A card feeder throws single cards onto cartons passing below. This part guides each card from the feeder's last rollers down to the carton.

- Datum: the line of two M4 threads, 80 mm apart, in the flat underside of a cross bar. The bar reaches 10 mm ahead of and behind this line.
- Cards leave the rollers 40 mm above the datum and 2 mm behind it, moving forward at about 0.35 m/s. They are 60 to 140 mm wide and weigh a few grams.
- The carton's top is 45 mm below the datum. Its open end flaps point back toward the feeder and end 7 mm behind the line; their crease is about 51 mm ahead of it. Cards should land beyond the crease.
- The feeder's side plates stand 182 mm apart.
- Card must slide without marking. 60 a year.

The card needs a smooth ramp that ends above the flaps' crease without touching the carton. Stainless 304 sheet, 1.5 mm thick, gives a hard sliding face without paint that could wear off. It is laser-cut and bent once.

The flat part lies under the bar and takes two screws through 4.5 mm holes. The ramp then falls at 31 degrees. With friction of about 0.3 between card and steel, a card slides on any slope above 17 degrees, so it won't stop here.

The tip is 55 mm ahead of the screw line, just past the crease, and the card's own speed carries it on. It ends about 21 mm above the carton, so the flaps may lift a little. The lip is 115 mm wide: a 60 mm card lies fully on it, and a centred 140 mm card overhangs by 12.5 mm each side.

The model, in build123d:

```python
"""Discharge lip. The datum, the line of the two threads in the bar's underside, is at y = -230, z = 1; cards move toward -y, and z is up."""

from math import radians, tan
from build123d import *

def span(width, middle=0):
    return middle - width / 2, middle + width / 2


def grid(xs, ys, zs=(0,)):
    return [(x, y, z) for x in xs for y in ys for z in zs]


LEFT, RIGHT, FRONT, BACK, DOWN, UP = (Vector(v) for v in ((-1, 0, 0), (1, 0, 0), (0, -1, 0), (0, 1, 0), (0, 0, -1), (0, 0, 1)))
SIDES = (-1, 1)
CLEAR = {3: 3.4, 4: 4.5, 5: 5.5, 6: 6.6, 8: 9, 10: 11, 12: 13}  # ISO 273 clearance holes
LIP_BAR, LIP_SCREW, LIP_HOLES, LIP_WIDTH = ((-240, -220), (1, 13)), (-230, 7), span(80), 115
LIP_PATH = [(-220, 0.25), (-248, 0.25), (-285, -22)]


def boss(d, points, way, length, mode=Mode.ADD):
    with Locations(*[Plane(p, z_dir=way) for p in points]):
        Cylinder(d / 2, length, align=(Align.CENTER, Align.CENTER, Align.MIN), mode=mode)


def drill(d, points, way, depth):
    """Holes; one of a thread's nominal size is tapped."""
    boss(d, points, way, depth, Mode.SUBTRACT)


def folded(path, thick, plane=Plane.XY, radius=None):
    """The section of a sheet or bar bent along its middle line; radius is the inner one."""
    middle = (radius or (thick if thick < 3 else 1.5 * thick)) + thick / 2
    path = [Vector(p) for p in path]
    ways = [(b - a).normalized() for a, b in zip(path, path[1:])]
    with BuildSketch(plane) as sketch:
        with BuildLine():
            for side in SIDES:
                across = [UP.cross(way) * side * thick / 2 for way in ways]
                last = path[0] + across[0]
                for k, corner in enumerate(path[1:-1]):
                    turn = radians(ways[k].get_angle(ways[k + 1]))
                    start, end = corner - ways[k] * middle * tan(turn / 2) + across[k], corner + ways[k + 1] * middle * tan(turn / 2) + across[k + 1]
                    Line(last, start)
                    TangentArc(start, end, tangent=ways[k])
                    last = end
                Line(last, path[-1] + across[-1])
            for end, way in ((path[0], ways[0]), (path[-1], ways[-1])):
                Line(end - UP.cross(way) * thick / 2, end + UP.cross(way) * thick / 2)
        make_face()
    return sketch.sketch


with BuildPart() as part:
    extrude(folded(LIP_PATH, 1.5, Plane.YZ), LIP_WIDTH / 2, both=True)
    drill(CLEAR[4], grid(LIP_HOLES, [LIP_SCREW[0]], [LIP_BAR[1][0]]), DOWN, 1.5)

result = part.part
```
